This is the body of a robot vacuum's sweeping roller, which turns at 1,200 rpm. It carries two nylon bristle strips and two rubber blades, alternating every 90° and glued in place.

Each strip is 140 long, with a root 2.1 thick for bristles and 2.3 for blades, and stands on a surface 7.3 from the axis. To bring dirt to the middle, each root runs as a V: 4.4 mm to one side of its radial plane at the ends, 4.4 to the other side at mid-length.

End caps with flanges of radius 10.5 lie against the core's ends, 145 apart. Their plugs are 9 long and 10.1 across, with two flats 8.5 apart, and they drive and carry the core by a press fit.

Torque peaks at 0.15 N m when hair jams it. Thick rugs push up with 10 N at mid-length. We need 300,000 a year.

Bending matters more than torque here: the strips work within a millimetre of the floor. A tube 14.6 across with a 10 mm bore has a second moment of about 1,740 mm⁴. In ABS, 10 N at the middle of 145 mm bends it by about 0.2 mm, which the bristles take up.

The bore also keeps the wall between 2.3 and 3.8, which limits sinks. At its mouths it is 10 across with flats 8.4 apart, so it grips the plugs and passes on the torque. From there it narrows inward with 0.55° of draft. Two long core pins form it, one from each end, and a thin wall stays between them at the middle.

Each strip sits between two ribs, 1.5 thick and rising to radius 10. They take the sideways blows, so the glue only has to hold the strip down. The mould's halves form two channels and a slide each of the other two.

The model, in build123d:

```python
"""Roller core."""

from math import radians, tan
from build123d import *

SIDES = (1, -1)  # left, right
ADD, CUT, KEEP = Mode.ADD, Mode.SUBTRACT, Mode.INTERSECT
DRAFT = 0.6
CORE_R = 7.3
RAIL_R = 10
CORE_HALF = 72.5
ROW_HALF = 70
ROW_SWAY = 4.4
CHANNEL_W = 5.6
CORE_BORE = 10
CORE_FLATS = 8.4


def outline(*corners):
    """A polygon; a third number rounds that corner."""
    points = [corner[:2] for corner in corners]
    if sum(a[0] * b[1] - a[1] * b[0] for a, b in zip(points, points[1:] + points[:1])) < 0:
        points.reverse()
    with BuildSketch() as plan:
        Polygon(*points, align=None)
        for x, y, *radius in corners:
            if radius and radius[0]:
                fillet(plan.vertices().sort_by_distance((x, y))[0], radius[0])
    return plan.sketch


def rect(x0, x1, y0, y1, r=0):
    return outline((x0, y0, r), (x1, y0, r), (x1, y1, r), (x0, y1, r))


def disc(at, r):
    with BuildSketch() as plan, Locations(at[:2]):
        Circle(r)
    return plan.sketch


def drawn(plans, z0, z1, draft=DRAFT, on=Plane.XY):
    """Plans extruded from z0, where they have their size, to z1, narrowing by the draft."""
    faces = [face for plan in (plans if isinstance(plans, list) else [plans]) for face in plan.faces()]
    faces = [on.offset(z0).location * (face if face.normal_at().Z * (z1 - z0) > 0 else -face) for face in faces]
    return [extrude(face, abs(z1 - z0), taper=draft, mode=Mode.PRIVATE) for face in faces]


def prism(plans, z0, z1, mode=ADD, draft=DRAFT, on=Plane.XY):
    return add(drawn(plans, z0, z1, draft, on), mode=mode)


def posts(places, d, z0, z1, mode=ADD, draft=DRAFT, on=Plane.XY):
    """Round posts or holes of diameter d at z0, narrowing toward z1."""
    high, way = abs(z1 - z0), on.z_dir * (1 if z1 > z0 else -1)
    feet = [Plane(on.from_local_coords((x, y, z0)), z_dir=way) for x, y, *_ in places]
    tip = d / 2 - high * tan(radians(draft))
    return add([Solid.make_cone(d / 2, tip, high, foot) if draft else Solid.make_cylinder(d / 2, high, foot) for foot in feet], mode=mode)


def rounds(places, d, z0, z1, mode=ADD, on=Plane.XY):
    return posts(places, d, z0, z1, mode, 0, on)


O = [(0, 0)]


def row_sway(z):
    """How far a row has wound round the roller at z: -1 in the middle, 1 at the ends."""
    return 2 * abs(z) / ROW_HALF - 1


def chevron(half):
    line = [(ROW_SWAY * row_sway(z), z) for z in (-ROW_HALF, 0, ROW_HALF)]
    return outline(*[(y - half, z) for y, z in line], *[(y + half, z) for y, z in line[::-1]])


def core_bore(grow=0):
    return disc((0, 0), CORE_BORE / 2 + grow) & rect(-CORE_FLATS / 2 - grow, CORE_FLATS / 2 + grow, -9, 9)


def strip_channel():
    with BuildPart() as channel:
        prism(chevron(CHANNEL_W / 2), 0.5, RAIL_R + 1, on=Plane.YZ)
        prism(chevron(1.25), RAIL_R + 2, 0, CUT, on=Plane.YZ)
        rounds(O, 2 * RAIL_R, -ROW_HALF + 0.5, ROW_HALF - 0.5, KEEP)
    return channel.part


def core_hollow(side):
    return drawn(core_bore(), side * CORE_HALF, side * 1.2, 0.55)


with BuildPart() as core:
    rounds(O, 2 * CORE_R, -CORE_HALF, CORE_HALF)
    add([Rot(0, 0, turn) * strip_channel() for turn in (0, 90, 180, 270)])
    for side in SIDES:
        add(core_hollow(side), mode=CUT)

result = core.part
```
